A hoist's spring brake clamps a lined disc against the gearbox cover. The cover is aluminium and would wear, so it needs a separate rubbing face. The lining is a ring, 60 mm outside and 44 mm inside, pressed on with 257 N. The brake holds 4.7 Nm, half of it on this face.

The cover is flat here and backs the whole face. It has three M4 threads on a 72 mm circle, whose screws come through the brake's spacer sleeves; the sleeves stand on your part with 6.5 mm ends, and bring the other half of the torque down to it. In the middle a 10 mm shaft comes through a 17 mm seal, which must stay reachable with the brake off. A panel round the brake leaves a 90 mm opening. The crane may stand unused for weeks, and the disc must not stick. 150 a year.

Rust is the main risk: a disc left clamped for weeks on plain steel can bond to it. Stainless 304 avoids that without a coating, which the lining would rub off.

The cover supports the whole face, so the plate need not resist bending, and 2 mm is enough. It is 87 mm across. That leaves about 5 mm outside the three 4.5 mm screw holes and 1.5 mm to the panel all round.

The 26 mm hole in the middle clears the shaft and lets the 17 mm seal be drawn without removing the plate. It stays well inside the lining's 44 mm.

Both halves of the torque pass through the plate into the cover: 4.7 Nm at a 36 mm radius puts 44 N on each screw. The clamped sleeves hold that by friction; at a coefficient of 0.15 it takes about 300 N of clamping force, far less than an M4 screw gives. The plate is laser-cut and deburred, so that no edge lifts it off the cover.

CAD program (CadQuery, mm):

```python
"""Brake plate."""

import cadquery as cq

BRAKE_D = 87
BRAKE_PCD = 72
BRAKE_PLATE_T = 2

result = (
    cq.Workplane("XY")
    .circle(BRAKE_D / 2)
    .circle(26 / 2)
    .extrude(BRAKE_PLATE_T)
    .faces(">Z")
    .workplane(origin=(0, 0, BRAKE_PLATE_T))
    .polarArray(BRAKE_PCD / 2, 90, 360, 3)
    .hole(4.5)
)
```
